- Turns a toy robot's foot from the servo in its shin, and serves as the ankle's front bearing.
- Datum: top of the servo's gear tower, z along the shaft, in mm.
- Servo output: 20-tooth spline, 4.8 over the crests and 4.4 at the roots, 3 long, with a central hole for a 2 mm screw.
- Leg wall: from about z = 0.8 to 2.3, with a 7.65 bore that the part runs in.
- Foot upright: from about z = 3.1 to 5.4, with an 8.2 slot open at the top. A ridge on each cheek leaves 7.92 between them.
- The foot is slid on from below after this part is in place.
- Torque: 0.063 N m at each step, 0.18 N m at stall. Part of a 330 g robot's weight also rests on the bearing.
- 100,000 a year.

Two jobs along one short shaft give two shapes. Next to the servo, a 7.4 mm round journal, 2.3 mm long, runs in the leg's wall with 0.25 mm of play. Beyond the wall, an 8 mm square, 2.5 mm long, enters the foot's slot. The ridges grip its flats by 0.04 mm a side, so the foot has no slack on the square. Its outer edges are chamfered 0.4 mm.

Acetal suits a bearing that runs dry, and moulds fine teeth well. The spline socket is 0.02 mm tight on each side and 2.8 mm deep. At stall the teeth carry 0.18 N m / 2.3 mm = 78 N, about 8.5 MPa over the 2.3 mm left after the lead-in.

A 2 mm floor under the screw's head holds the horn on the shaft. The part stands 0.2 mm off the tower so that it does not rub. The mould parts under the square, and a core pin forms the spline, so no slides are needed.

The part in FreeCAD (millimetres):

```python
"""Servo horn. Pushed and screwed on an ankle servo's output; its square head drives the foot.

z = 0 is the horn's end face by the servo, 0.2 mm beyond the top of the gear tower; +z points away from the servo.
"""

import math
import FreeCAD as App
import Part
from FreeCAD import Vector

CLEAR = 2.3
SPLINE_D, SPLINE_ROOT, SPLINE_TEETH, SPLINE_H, SPLINE_GRIP = 4.8, 4.4, 20, 3, 0.02
HORN_GAP, HORN_D, HORN_NECK, HORN_H, HORN_KEY = 0.2, 7.4, 2.3, 4.8, 8


def toothed(crest, root, teeth):
    radii = [(root if k % 2 else crest) / 2 for k in range(2 * teeth)]
    return [(r * math.cos(k * math.pi / teeth), r * math.sin(k * math.pi / teeth)) for k, r in enumerate(radii)]


def spline_outline(more=0.0):
    """The 20 teeth of a micro servo's 4.8 mm output."""
    return toothed(SPLINE_D + 2 * more, SPLINE_ROOT + 2 * more, SPLINE_TEETH)


def spline_socket(depth):
    """A push fit on a micro servo's output (4.8 mm, 20 teeth), from z = 0 upward, with a lead-in."""
    points = [Vector(x, y, 0) for x, y in spline_outline(-SPLINE_GRIP)]
    teeth = Part.Face(Part.makePolygon([*points, points[0]])).extrude(Vector(0, 0, depth))
    lead_in = Part.makeCone((SPLINE_D + 0.6) / 2, (SPLINE_ROOT - 0.2) / 2, 0.55)
    return teeth.fuse(lead_in)


neck = Part.makeCone(HORN_D / 2 - 0.3, HORN_D / 2, 0.3)
neck = neck.fuse(Part.makeCylinder(HORN_D / 2, HORN_NECK - 0.3, Vector(0, 0, 0.3)))

head = Part.makeBox(HORN_KEY, HORN_KEY, HORN_H - HORN_NECK, Vector(-HORN_KEY / 2, -HORN_KEY / 2, HORN_NECK))
head = head.makeFillet(1, [e for e in head.Edges if e.BoundBox.ZLength > 1])
head = head.makeChamfer(0.4, [e for e in head.Edges if abs(e.CenterOfMass.z - HORN_H) < 1e-4])

horn = neck.fuse(head).removeSplitter()
horn = horn.cut(spline_socket(SPLINE_H - HORN_GAP))
horn = horn.cut(Part.makeCylinder(CLEAR / 2, HORN_H))

result = horn
Part.show(result)
```
